When a safety clutch trips, twenty 8 mm balls on a 57 mm radius lift this ring 2.2 mm against springs of up to 9 kN, and it must push an 8 mm wide switch feeler that reaches 2 mm in, at any angle. Heights count from its contact with the balls: a hub guides it on 85.96 mm up to 9.9 mm and turns it by three 5 mm pins on a 49 mm radius, 6.6 mm high; below lie a 128 mm collar, up to -1 mm, and a 129.5 mm flange with a seal for a 130 mm bore at -11.8 mm. Above, 124.5 mm disc springs, 7.5 mm thick, rest on a 122 mm circle at 12.2 mm and dip 3.1 mm at their bore, and a 125 mm nut carries a 2.5 mm O-ring on a 121 mm floor at 27.2 mm, give or take 1 mm. The guard allows 155 mm; 400 a year, in splash water.

One piece does four jobs: ball track, spring seat, switch trigger and housing. I turn it from 16MnCr5 tube, case-harden it to 60 HRC for the balls, grind bores and raceway, and nickel plate the outside.

An 8.7 mm web with an 86 mm bore slides on the hub. Its raceway has a 4.5 mm radius, slightly larger than the ball's, and is open to the bore so that a grinding wheel can reach it. The 5.8 mm pin holes leave the ring free to slide.

The spring ledge ends in an edge at 122 mm and falls away by 0.1 mm outside it, so the lever stays the same as the discs tilt. Under it 3.5 mm is free for their dip.

A 125.3 mm mouth squeezes the nut's O-ring by 14%, and a tapered lead-in protects it. The outside is 140 mm, with a 5 mm skirt and a groove 9.5 mm wide and 2.5 mm deep for the feeler.

The part in OpenSCAD (millimetres):

```openscad
// Thrust ring. z = 0 lies 44.8 mm below its contact with the balls.

$fn = 180;

EDGE = 0.5;  // edge break
LEAD = 2;  // length of a lead-in for seals
ROOT = 0.8;  // radius of the corners inside the ring
FLANGE_TOP = 39;
BALL_D = 8;
BALL_R = 57;
STROKE = 2.2;
// the thrust ring's ground raceway, open to its bore for the wheel
RACE_R = 4.5;
RACE_DEPTH = 0.3;
RACE_CENTRE = BALL_R - 0.1;
BALL_Z = FLANGE_TOP + BALL_D / 2 - STROKE;
PIN_N = 3;
PIN_R = 49;
PIN_AT = 8;
PIN_ANGLES = [for (i = [0 : PIN_N - 1]) PIN_AT + i * 360 / PIN_N];
PIN_HOLE = 5.8;
RING_D = 140;
RING_Z = 20;
RING_TOP = 77;
// groove for the limit switch
SWITCH_D = 135;
SWITCH_Z = 63;
SWITCH_TOP = 72.5;
SWITCH_ROOT = 0.75;
RING_MOUTH_D = 125.3;
SKIRT_ID = 130;
WEB_ID = 86;
WEB_Z = BALL_Z + BALL_D / 2 + 0.01;
WEB_TOP = 53.5;
RIM_Z = WEB_Z - RACE_DEPTH;  // the web's face outside the raceway
SPRING_OD = 124.5;
SPRING_Z = 57;
LEDGE_D = 122;
DISH = 0.1;
ROOM_D = 126.2;
ROOM_Z = 59;
ROOM_TOP = 65.5;
LEDGE = [
    [ROOM_D, ROOM_Z],
    [ROOM_D, SPRING_Z - DISH, ROOT],
    [SPRING_OD, SPRING_Z - DISH],
    [LEDGE_D, SPRING_Z],
    [LEDGE_D, WEB_TOP, ROOT]
];
eps = 0.01;

function unit(v) = v / norm(v);
function point(corner) = [corner[0] / 2, corner[1]];

// Points of the arc that rounds corner p, between its neighbours a and b.
function rounded(a, p, b, r) =
    let (
        u = unit(a - p),
        v = unit(b - p),
        half = acos(u * v) / 2,
        centre = p + unit(u + v) * r / sin(half),
        from = p + u * r / tan(half) - centre,
        to = p + v * r / tan(half) - centre,
        start = atan2(from[1], from[0]),
        sweep = (atan2(to[1], to[0]) - start + 540) % 360 - 180,
        steps = ceil(6 * sqrt(r))
    )
    [for (i = [0 : steps])
        let (angle = start + sweep * i / steps)
        centre + r * [cos(angle), sin(angle)]];

// A half section, given as [diameter, z] or [diameter, z, corner radius].
module half_section(section) {
    n = len(section);
    polygon([
        for (i = [0 : n - 1])
            let (corner = section[i], p = point(corner))
            each len(corner) == 3
                ? rounded(point(section[(i + n - 1) % n]), p, point(section[(i + 1) % n]), corner[2])
                : [p]
    ]);
}

module ring_section() {
    half_section([
        [SKIRT_ID + 2 * EDGE, RING_Z],
        [RING_D - 2 * EDGE, RING_Z],
        [RING_D, RING_Z + EDGE],
        [RING_D, SWITCH_Z - EDGE],
        [RING_D - 2 * EDGE, SWITCH_Z],
        [SWITCH_D, SWITCH_Z, SWITCH_ROOT],
        [SWITCH_D, SWITCH_TOP, SWITCH_ROOT],
        [RING_D - 2 * EDGE, SWITCH_TOP],
        [RING_D, SWITCH_TOP + EDGE],
        [RING_D, RING_TOP - EDGE],
        [RING_D - 2 * EDGE, RING_TOP],
        [RING_MOUTH_D + 2 * EDGE, RING_TOP],
        [RING_MOUTH_D, RING_TOP - LEAD],
        [RING_MOUTH_D, ROOM_TOP],
        each LEDGE,
        [WEB_ID + 2 * EDGE, WEB_TOP],
        [WEB_ID, WEB_TOP - EDGE],
        [WEB_ID, WEB_Z + EDGE],
        [WEB_ID + 2 * (EDGE + RACE_DEPTH), RIM_Z],
        [SKIRT_ID, RIM_Z, ROOT],
        [SKIRT_ID, RING_Z + LEAD]
    ]);
}

module race_section() {
    race_d = 2 * (RACE_CENTRE + RACE_R);
    half_section([
        [0, FLANGE_TOP],
        [race_d, FLANGE_TOP],
        [race_d, WEB_Z, RACE_R],
        [0, WEB_Z]
    ]);
}

difference() {
    rotate_extrude()
        difference() {
            ring_section();
            race_section();
        }
    for (a = PIN_ANGLES)
        rotate([0, 0, a])
            translate([PIN_R, 0, FLANGE_TOP])
                cylinder(d = PIN_HOLE, h = WEB_TOP - FLANGE_TOP + eps);
}
```
